A handwheel on top of a gear block turns a mitre gear inside it; you design the upright shaft between them. Yearly need: 80, two a unit.

All heights are from the block's top face. Two 6000 bearings (bore 10, 8 wide each) lie directly under that face, from 0 to -16. The gear has a 10 mm bore, its hub's top at -27 and a 3 mm cross pin at -31; below -40 the mating gear needs the room. A spacer fills the gap between hub and bearings. Above the face come a position counter with a 14 mm bore, up to +35, and the handwheel, also 14 mm, from +35 to +53, with a 4 mm cross pin at +40.

The operator pushes with up to 100 N on a grip 30 mm off centre and about 90 mm above the face. The air is slightly acid.

The bores call for two diameters, and the step between them can do a job: placed at the top face, it rests on the upper bearing and carries the wheel's weight. Gear, spacer and bearings then stack up against it from below.

I start from 14 mm ground bar in 303, which cuts freely and will do in slightly acid air. The upper 53 mm stays as bought, at 13.97, for counter and wheel. Only the lower 39 mm is turned, to 10.01, a light press in the bearings. It ends at -39, clear of the other gear.

A 100 N push gives 3 N m of torque and 9 N m of bending at the step. On 10 mm that is about 92 MPa, well below yield. Both cross holes, 3 and 4 mm, are drilled in a jig after turning. At the gear, 3 N m puts 300 N on each side of the pin.

The part in build123d (millimetres):

```python
"""Drive shaft, upright along z. The block's top face, the brief's zero, lies at z = 76."""

from build123d import *

PITCH = {3: 0.5, 4: 0.7, 5: 0.8, 6: 1, 8: 1.25, 10: 1.5, 12: 1, 20: 1.5}  # M12 and M20 are fine threads
LEAD_IN = 0.5
K6 = 0.01
BLOCK_TOP = 76
SPINDLE_Z = 25
GEAR_PIN = 20
WHEEL_SEAT = 35
WHEEL_BORE = 18
WHEEL_PIN = 5
HAND_SHAFT_D = 14
CUT = Mode.SUBTRACT
WAYS = {"+X": (1, 0, 0), "-X": (-1, 0, 0), "+Y": (0, 1, 0), "-Y": (0, -1, 0), "+Z": (0, 0, 1), "-Z": (0, 0, -1)}
HANGING = (Align.CENTER, Align.CENTER, Align.MAX)


def on(face, level, spots):
    """Places on the face that looks that way at that level, z outward. A spot is the other two coordinates, in the order x, y, z."""
    k = "XYZ".index(face[1])
    across = (0, 1, 0) if k == 0 else (1, 0, 0)
    return [Plane((*spot[:k], level, *spot[k:]), across, WAYS[face]).location for spot in spots]


def outline(*points, mode=Mode.ADD):
    """Sketches a polygon; a third number rounds that corner."""
    if sum(a[0] * b[1] - a[1] * b[0] for a, b in zip(points, points[1:] + points[:1])) < 0:
        points = points[::-1]
    face = Face(Wire.make_polygon([p[:2] for p in points]))
    for x, y, radius in (p for p in points if len(p) == 3):
        face = face.fillet_2d(radius, [face.vertices().sort_by_distance((x, y, 0))[0]])
    add(face, mode=mode)


def boss(face, level, spots, d, length, mode=Mode.ADD):
    """Cylinders that end at that level."""
    with Locations(*on(face, level, spots)):
        Cylinder(d / 2, length, align=HANGING, mode=mode)


def turned(*profile, mode=Mode.ADD):
    """Revolves (diameter, z) points about z."""
    with BuildSketch(Plane.XZ) as half:
        outline(*((p[0] / 2, *p[1:]) for p in profile))
    revolve(half.sketch, Axis.Z, mode=mode)


def shaft(start, *steps, edge=LEAD_IN):
    """A stepped shaft along z with chamfered ends; a step is its diameter and where it ends."""
    profile, z = [], start
    for d, end in steps:
        profile += [(d, z), (d, end)]
        z = end
    first, last = steps[0][0], steps[-1][0]
    turned((0, start), (first - 2 * edge, start), (first, start + edge), *profile[1:-1], (last, z - edge), (last - 2 * edge, z), (0, z))


def hole(face, level, spots, d, depth, kind="drilled", through=True, mouth=0):
    """Holes into a face: drilled, flat (counterbore), seat (H7), tapped, or fine (tapped for a sensor). mouth: the diameter of a 90 degree countersink."""
    boss(face, level, spots, d, depth, CUT)
    if kind == "tapped" and not through:
        boss(face, level, spots, d - PITCH[d], depth + 3 * PITCH[d], CUT)
    if mouth:
        with Locations(*on(face, level, spots)):
            Cone(d / 2, mouth / 2, (mouth - d) / 2, align=HANGING, mode=CUT)


with BuildPart() as drive:
    shaft(SPINDLE_Z + 12, (10 + K6, BLOCK_TOP), (HAND_SHAFT_D - 0.03, BLOCK_TOP + WHEEL_SEAT + WHEEL_BORE))
    hole("+X", 5 + K6 / 2, [(0, SPINDLE_Z + GEAR_PIN)], 3, 10 + K6)
    hole("+X", HAND_SHAFT_D / 2, [(0, BLOCK_TOP + WHEEL_SEAT + WHEEL_PIN)], 4, HAND_SHAFT_D)

result = drive.part
```
